Two of these carry the lid of a benchtop centrifuge, so we need 4,000 a year. All sizes are from the hinge pin's axis and the middle of the hinge.

The pin is 7.94 mm thick and needs support at both ends. Between the supports it carries a 35 mm sleeve with a spring of 16.2 mm outside diameter, the lid's 2 mm arm and a 2.8 mm spacer. The machine's steel rear wall has its outer face 8.1 behind the axis and ends 24 below it; M4 nuts sit in it 33 and 50 below, on the middle line. The deck in front of the wall must stay unbroken, and its kerb reaches up to 18 below the axis. The lid's cover leaves an opening 51 wide and 13.5 above the axis.

At 90° the lid must stop: the arm's flat edge then stands upright, 8.1 behind the axis. Someone may push back with 50 N on the middle of the lid's edge, 253 from the pin. Wiped with 70% ethanol.

The hinge has to hold a pin at both ends, fix to the outside of a wall and stop the lid. A U of 3 mm S355, laser cut, bent and zinc plated, does this in one piece.

Its web lies flat on the wall and runs straight on above it. The web's front is therefore 8.1 mm behind the pin, just where the open lid's arm arrives, so it is also the stop. It ends 8 mm above the pin; there the arm presses with 25 x 253 / 8 = 790 N.

Bending is highest at the upper screw hole, where the foot is 33 mm wide less 4.5 for the hole: 25 x 286 / (28.5 x 3² / 6) = 167 MPa, against a yield of 355. In 2 mm sheet it would be 376 MPa.

The legs stand 41 mm apart inside, for 39.8 mm of parts on the pin, and end 4 mm above the kerb. Their 8 mm holes are reamed in one pass after bending, so that they line up.

CAD program (FreeCAD, mm):

```python
"""Hinge bracket. The origin is on the pin's axis."""

import FreeCAD as App
import Part
from FreeCAD import Vector

HINGE_WIRE = 2.2
HINGE_COIL_R = 7
HINGE_REACH = HINGE_COIL_R + HINGE_WIRE / 2  # from the pin to the bracket's web, which stops the open lid
BRACKET_T, BRACKET_W, BRACKET_LEG, BRACKET_Z, BRACKET_SCREWS = 3, 47, 20, (146, 190, 212), (154, 171)  # outside the rear wall, so that the deck is unbroken
HINGE_Z = 204
HINGE_D = 8


def rounded_box(width, y, z, radius, edge_y=None, edge_z=None):
    """A box centred on x = 0, with a fillet on the two side edges at edge_y or edge_z."""
    box = Part.makeBox(width, y[1] - y[0], z[1] - z[0], Vector(-width / 2, y[0], z[0]))
    edges = []
    for e in box.Edges:
        c = e.CenterOfMass
        if abs(abs(c.x) - width / 2) > 1e-4:
            continue
        if edge_y is not None and abs(c.y - edge_y) < 1e-4 and abs(c.z - sum(z) / 2) < 1e-4:
            edges.append(e)
        if edge_z is not None and abs(c.z - edge_z) < 1e-4 and abs(c.y - sum(y) / 2) < 1e-4:
            edges.append(e)
    return box.makeFillet(radius, edges)


foot, low, high = (z - HINGE_Z for z in BRACKET_Z)
back = HINGE_REACH + BRACKET_T
tip = back - BRACKET_LEG

# bends have an inner radius of one thickness
outside = rounded_box(BRACKET_W, (tip, back), (low, high), 2 * BRACKET_T, edge_y=back)
inside = rounded_box(BRACKET_W - 2 * BRACKET_T, (tip, HINGE_REACH), (low, high), BRACKET_T, edge_y=HINGE_REACH)
bracket = outside.cut(inside)
bracket = bracket.cut(Part.makeCylinder(HINGE_D / 2, BRACKET_W, Vector(-BRACKET_W / 2, 0, 0), Vector(1, 0, 0)))

half = BRACKET_W / 2 - 2 * BRACKET_T - 1
plate = rounded_box(2 * half, (HINGE_REACH, back), (foot, low), 3, edge_z=foot)
for z in BRACKET_SCREWS:
    plate = plate.cut(Part.makeCylinder(2.25, BRACKET_T, Vector(0, HINGE_REACH, z - HINGE_Z), Vector(0, 1, 0)))

result = bracket.fuse(plate).removeSplitter()
Part.show(result)
```
